When our 1.1 t robot arm is craned into place it hangs from four transport brackets. One more attachment point is needed high on the turret to steady it, with a shackle pin of up to 22 mm. Allow for a pull of 2 kN in any direction.

The turret offers a machined upright face with three M16 threads. Taking the top one as datum, the second is 15 to the rear and 60 down, the third 10 to the rear and 120 down. The casting ends 30 to 40 to the rear of the threads, and the shackle must hang clear of it on that side. The point stays on the robot for life, indoors. 300 a year.

A flat plate is enough, because the face is upright and the shackle only has to hang beside it. It is laser-cut from 12 mm S355 and painted, with no bending or machining.

Three 17.5 holes match the threads. The eye, 26 across for the 22 pin, sits 93 to the rear of the top thread and 35 below it. That leaves about 36 between the eye and the casting for the shackle. About 20 of metal or more surrounds the eye.

The worst pull is square to the plate. Allowing 65 from the eye to where the face backs the plate firmly, 2 kN makes 130 N m. The plate is at least 162 high there, so its section modulus is 162 × 12² / 6 = 3,890 mm³ and the stress 33 MPa. The outline tapers from the screws towards the free end, where less depth is needed.

That free end is kept small for the shackle. One with a 22 pin is only some 75 deep inside, so on a plate that ran on for 90 straight below the eye's centre it couldn't hang down or follow a downward pull. The end is therefore rounded at 33 about the eye's centre, and runs straight from there to the lower corner, 38 to the rear of the top thread and 142 below it. That leaves 20 of metal round the eye and 48 straight below its centre.

The eye also looks like a lifting point, but the arm's 1.1 t weighs 10.8 kN, over five times the pull allowed here. So a laminated polyester label, 35 x 50, is stuck on the paint between the eye and the middle screw, clear of the shackle: "Steadying only, 2 kN at most".

The part in CadQuery (millimetres):

```python
"""Lifting lug, which only steadies the robot, as the label beside its eye says. X points to the robot's front and Y down; the top thread is at (178, -735), and the plate lies on the turret's face at Z = 0."""

import cadquery as cq

CLEAR = {3: 3.4, 4: 4.5, 5: 5.5, 6: 6.6, 8: 9, 10: 11, 12: 13.5, 16: 17.5, 20: 22}

LUG_SCREWS = [(178, -735), (163, -675), (168, -615)]
LUG_T = 12


def lifting_lug(thickness):
    """Its free end is rounded about the eye, so that a shackle can hang down."""
    corners = [(35, -705, 33), (140, -593, 20), (192, -593, 12), (197, -766, 8), (100, -752, 60)]
    lug = cq.Workplane("XY").polyline([(x, y) for x, y, r in corners]).close().extrude(thickness)
    for x, y, r in corners:
        lug = lug.edges("|Z").edges(cq.selectors.NearestToPointSelector((x, y, thickness / 2))).fillet(r)
    return (
        lug.faces(">Z").workplane(origin=(0, 0, 0))
        .pushPoints(LUG_SCREWS).hole(CLEAR[16])
        .faces(">Z").workplane(origin=(0, 0, 0))
        .pushPoints([(85, -700)]).hole(26)
    )


result = lifting_lug(LUG_T)
```
